Three fixed inductive switches watch the position of a sliding bracket. Design the target that the bracket carries past them.

- Datum: the bracket's side face is x = 0, with x outward. Its lower M4 tapped hole is y = z = 0, and the upper one is at z = 9. z is the direction of travel.
- Switches: 8 mm diameter, 2 mm rated distance, axes at x = 20, sensing faces in the plane y = -14 looking toward +y.
- Switch heights: -5.5 (rear limit), 14 (home), 109.5 (forward limit).
- Travel: 0 to 95 mm. An edge must reach the home switch's centre at 0, and the limits' centres 0.5 mm beyond each end.
- It passes a wall opening from y = -17 to 6. Leads run beyond x = 35; one more runs beyond x = 20, at y = -6 and above.
- Speed 250 mm/s, some grease. 1,500 a year.

Inductive switches see steel best, and the target only has to hold its own weight. So this is a strip of 1.21 mm DC01, laser cut, bent once and zinc plated.

The switch heights fix its height. The lower edge must lie at z = -5 and the upper at z = 14, so it is 19 mm high. The upper edge then serves both home and the forward limit, and the lower edge the rear limit.

The foot lies on the bracket with two 4.5 mm holes, 9 mm apart. The vane stands out at a right angle, its face at y = -13, which leaves 1 mm to the switches, half their rated distance. It reaches x = 25 and so covers the 8 mm faces, which end at x = 24, and stays 10 mm clear of the leads beside it. The single lead behind it keeps more than 5 mm.

The part in CadQuery (millimetres):

```python
"""Flag. The brief's datum is at x = 38, y = 25, z = 5 here; the axes point the same ways."""

import cadquery as cq

CLEARANCE = {2: 2.4, 4: 4.5, 5: 5.5, 6: 6.6, 8: 9, 10: 11}  # holes for screws, by thread
BRACKET_T = 19.3  # the bracket's thickness, along z
BRACKET_PLAN = [(-27, -20), (10, -20), (38, 6), (38, 30.5), (27, 30.5), (27, 50), (18, 59), (-18, 59), (-27, 50)]
FLAG_T, FLAG_Y, FLAG_FOOT_Y, FLAG_TIP, FLAG_H = 1.21, 12, 29.5, 63, 19
FLAG_SCREW_Y = 25
FLAG_SCREW_PITCH = 9
FLAG_Z = (BRACKET_T - FLAG_H) / 2

BRACKET_RIGHT = max(x for x, _ in BRACKET_PLAN)
FLAG_SCREW_Z = [(BRACKET_T + k * FLAG_SCREW_PITCH) / 2 for k in (-1, 1)]
FLAG_PATH = [(BRACKET_RIGHT, FLAG_FOOT_Y), (BRACKET_RIGHT, FLAG_Y), (FLAG_TIP, FLAG_Y)]

inner_corner = (BRACKET_RIGHT + FLAG_T, FLAG_Y + FLAG_T)

flag = (
    cq.Workplane("XY")
    .polyline([*FLAG_PATH, (FLAG_TIP, inner_corner[1]), inner_corner, (inner_corner[0], FLAG_FOOT_Y)])
    .close()
    .extrude(FLAG_H)
)

# the bend
flag = (
    flag.edges("|Z")
    .edges(cq.selectors.NearestToPointSelector((*inner_corner, FLAG_H / 2)))
    .fillet(FLAG_T)
)
flag = (
    flag.edges("|Z")
    .edges(cq.selectors.NearestToPointSelector((BRACKET_RIGHT, FLAG_Y, FLAG_H / 2)))
    .fillet(2 * FLAG_T)
)

# the screw holes
flag = (
    flag.copyWorkplane(cq.Workplane("YZ", origin=(BRACKET_RIGHT, 0, 0)))
    .pushPoints([(FLAG_SCREW_Y, z - FLAG_Z) for z in FLAG_SCREW_Z])
    .circle(CLEARANCE[4] / 2)
    .cutBlind(FLAG_T)
)

result = flag
```
